- Drives a drone's rotor wheel from a small motor, at a reduction of 6 to 1.
- Motor shaft: 2 mm, with a straight knurl 2.03 mm across from 2.9 to 8 mm above the motor's face. The motor's boss is 1.6 mm high.
- Wheel: acetal, 66 teeth, module 0.4, 20°, profile shift −0.35, face from 3.6 to 7.6 mm above the same datum. Centre distance 15.46 mm.
- The motor is withdrawn downward with the pinion on it, through a 6.25 mm hole.
- Up to 30,000 rpm and 11 mN·m, in flights of about 8 minutes, unlubricated and in some dust.
- Quantity: 160,000 a year.

Six to one against 66 teeth means 11 teeth. Cut plainly, so few teeth would be undercut; a shift of +0.35 all but removes that, and balances the wheel's −0.35 so that the centres stay near standard. The tip is then 5.5 mm across and passes the 6.25 mm hole.

The root is 3.7 mm across, which leaves 0.84 mm of metal round the bore. That is enough for a press fit in brass, and brass runs well on acetal. The bore is 2.00 mm, so the knurl has 0.03 mm to bite. It must hold 11 N at 1 mm radius. A small chamfer starts it on the shaft.

The length is 5 mm, so it overlaps the 4 mm wheel at both ends and the press depth isn't critical. Blanks are turned and reamed from bar, then hobbed on the bore, which keeps the teeth true to the shaft.

CAD program (build123d, mm):

```python
"""Pinion. Its chamfered end, at z = 0, faces the motor and sits 2.9 mm above the motor's face."""

import math
from build123d import *

MODULE = 0.4
PINION_TEETH = 11
SHIFT = 0.35
BACKLASH = 0.04
PINION_W = 5
PINION_BORE = 2
Z = Vector(0, 0, 1)
BOTH = (-1, 1)


def pin(x, y, d, z0, z1):
    """A plain round hole or peg between two heights."""
    return Solid.make_cylinder(d / 2, abs(z1 - z0), Plane((x, y, min(z0, z1))))


def lead_in(x, y, d, mouth, way, size=0.3):
    """The chamfer at the mouth of a hole that runs up (way 1) or down."""
    return Solid.make_cone(d / 2 + 2 * size, d / 2 - size, 3 * size, Plane((x, y, mouth - way * size), z_dir=(0, 0, way)))


def tip_radius(teeth, shift):
    return MODULE * (teeth / 2 + 1 + shift)


def gear_outline(teeth, shift, z):
    """Involute teeth of 20 degrees, the first on +x."""
    pressure = math.radians(20)
    base, tip, root = MODULE * teeth / 2 * math.cos(pressure), tip_radius(teeth, shift), MODULE * (teeth / 2 - 1.25 + shift)
    half = (math.pi / 2 + 2 * shift * math.tan(pressure) - BACKLASH / MODULE) / teeth + math.tan(pressure) - pressure

    def flank(k, side, r):
        roll = math.acos(min(base / r, 1))
        angle = 2 * math.pi * k / teeth + side * (half - math.tan(roll) + roll)
        return r * math.cos(angle), r * math.sin(angle), z

    start = max(base, root)
    radii = [start + (tip - start) * (step / 4) ** 1.5 for step in range(5)]
    edges = []
    for k in range(teeth):
        edges += [Edge.make_spline([flank(k, side, r) for r in radii]) for side in BOTH]
        edges += [Edge.make_line(flank(k, -1, tip), flank(k, 1, tip)), Edge.make_line(flank(k, 1, root), flank(k + 1, -1, root))]
        edges += [Edge.make_line(flank(k, side, root), flank(k, side, base)) for side in BOTH if root < base]
    return Face(Wire(edges))


with BuildPart() as pinion:
    extrude(gear_outline(PINION_TEETH, SHIFT, 0), PINION_W, dir=Z)
    add([pin(0, 0, PINION_BORE, 0, PINION_W), lead_in(0, 0, PINION_BORE, 0, 1, 0.2)], mode=Mode.SUBTRACT)

result = pinion.part
```
